- The outer wall of a narrow upright guard that hides a camera mast's moving cable. Datum: the guard's lower front corner.
- The guard is 600 high, and its back lies 131 behind the datum.
- A back cover is held by M4 screws 119 behind the datum, 68, 218, 368 and 518 up.
- A plastic guide, 16 thick, closes the top with M4 screws 35 and 91 behind, 592 up.
- The opposite wall is fixed by three screws that are driven through this one: two M6 with 10 mm heads, 21 and 41 behind and 13 up, and an M4 on the mast's collar, 6 ahead and 588 up.
- Knocks, heat and spray; 200 a year.

The collar screw gives this plate its outline. It lies 6 mm ahead of the lower front edge, so a straight wall would miss it. From 418 up the front edge therefore leans forward by 10°, and at the top the plate is 163 wide instead of 131. At the screw's height it then reaches 24 mm past the hole's centre.

The wall carries little but knocks, so 2 mm DC01 is enough, at about 1.3 kg. It stays flat: the laser cuts outline and holes in one go, and a narrow front strip can follow the bent edge and be welded to it.

Three holes of 11 let each screw through with its head, 10 at most, and then the key behind it. They take rubber plugs afterwards. The six 4.5 holes are for back cover and guide. The cut edges need deburring before paint.

CAD program (build123d, mm):

```python
"""Outer guard side. x runs to the rear and y up; the guard's lower front corner lies at x = 331, y = 462."""

import math
from build123d import *

SHEET_T = 2
MAST_Y = 325
MAST_STROKE = 450
BASE_TOP_Z = 487
NUT_H = 40
MAST_COLLAR_SCREW_Z = 1050
END_SWITCHES_Z = (BASE_TOP_Z + 10, BASE_TOP_Z + NUT_H + MAST_STROKE - 10)  # heights of the mast's end switches; only the opposite wall has holes for their leads
GUARD_Y = (331, 462)
GUARD_Z = (462, 1062)
GUARD_KINK_Z = 880
GUARD_FLARE = 10
GUARD_BACK_SCREWS_Z, GUARD_FOOT_SCREWS_Y, GUARD_FOOT_Z = (530, 680, 830, 980), (352, 372), 475
GUIDE_T = 16
GUIDE_SCREWS_Y = (366, 422)
ACCESS_HOLES, ACCESS_D = [*[(y, GUARD_FOOT_Z) for y in GUARD_FOOT_SCREWS_Y], (MAST_Y, MAST_COLLAR_SCREW_Z)], 11  # a straight driver's way to the guard's three screws
GROMMET_Y = 400
GROMMET_D = 10
CLIP_Y = 424
CLIPS_Z = (620, 780)
CLEAR = {3: 3.4, 4: 4.5, 5: 5.5, 6: 6.6, 8: 9, 10: 11, 12: 13.5}


def path(corners, closed=False):
    """A wire through (point, size) pairs; a corner is rounded to a positive size and chamfered by a negative one."""
    runs = []
    for k, (point, size) in enumerate(corners):
        here = Vector(point)
        if not size:
            runs.append((here, None, here))
            continue
        back, ahead = ((Vector(corners[i % len(corners)][0]) - here).normalized() for i in (k - 1, k + 1))
        half = math.radians(back.get_angle(ahead)) / 2
        reach = size / math.tan(half) if size > 0 else -size
        crown = here + (back + ahead).normalized() * (size / math.sin(half) - size)
        runs.append((here + back * reach, crown if size > 0 else None, here + ahead * reach))
    edges = []
    for k, (start, crown, end) in enumerate(runs):
        if crown is not None:
            edges.append(Edge.make_three_point_arc(start, crown, end))
        elif (end - start).length > 1e-6:
            edges.append(Edge.make_line(start, end))
        following = runs[(k + 1) % len(runs)][0]
        if (closed or k + 1 < len(runs)) and (following - end).length > 1e-6:
            edges.append(Edge.make_line(end, following))
    return Wire(edges)


def outline(points):
    """A face that looks up, through corners (x, y) or (x, y, size)."""
    face = Face(path([(p[:2], p[2] if len(p) > 2 else 0) for p in points], closed=True))
    return face if face.normal_at().Z > 0 else -face


inner = False

(front, rear), (low, high) = GUARD_Y, GUARD_Z
flare = (high - GUARD_KINK_Z) * math.tan(math.radians(GUARD_FLARE))
with BuildPart() as plate:
    with BuildSketch():
        add(outline([(front, low), (rear, low), (rear, high), (front - flare, high), (front, GUARD_KINK_Z)]))
        with Locations(*[(rear - 12, z) for z in GUARD_BACK_SCREWS_Z], *[(y, high - GUIDE_T / 2) for y in GUIDE_SCREWS_Y]):
            Circle(CLEAR[4] / 2, mode=Mode.SUBTRACT)
        if inner:
            with Locations(*[(y, GUARD_FOOT_Z) for y in GUARD_FOOT_SCREWS_Y]):
                Circle(CLEAR[6] / 2, mode=Mode.SUBTRACT)
            with Locations((MAST_Y, MAST_COLLAR_SCREW_Z), *[(CLIP_Y, z) for z in CLIPS_Z]):
                Circle(CLEAR[4] / 2, mode=Mode.SUBTRACT)
            with Locations(*[(GROMMET_Y, z) for z in END_SWITCHES_Z]):
                Circle(GROMMET_D / 2, mode=Mode.SUBTRACT)
        else:
            with Locations(*ACCESS_HOLES):
                Circle(ACCESS_D / 2, mode=Mode.SUBTRACT)
    extrude(amount=SHEET_T)

result = plate.part
```
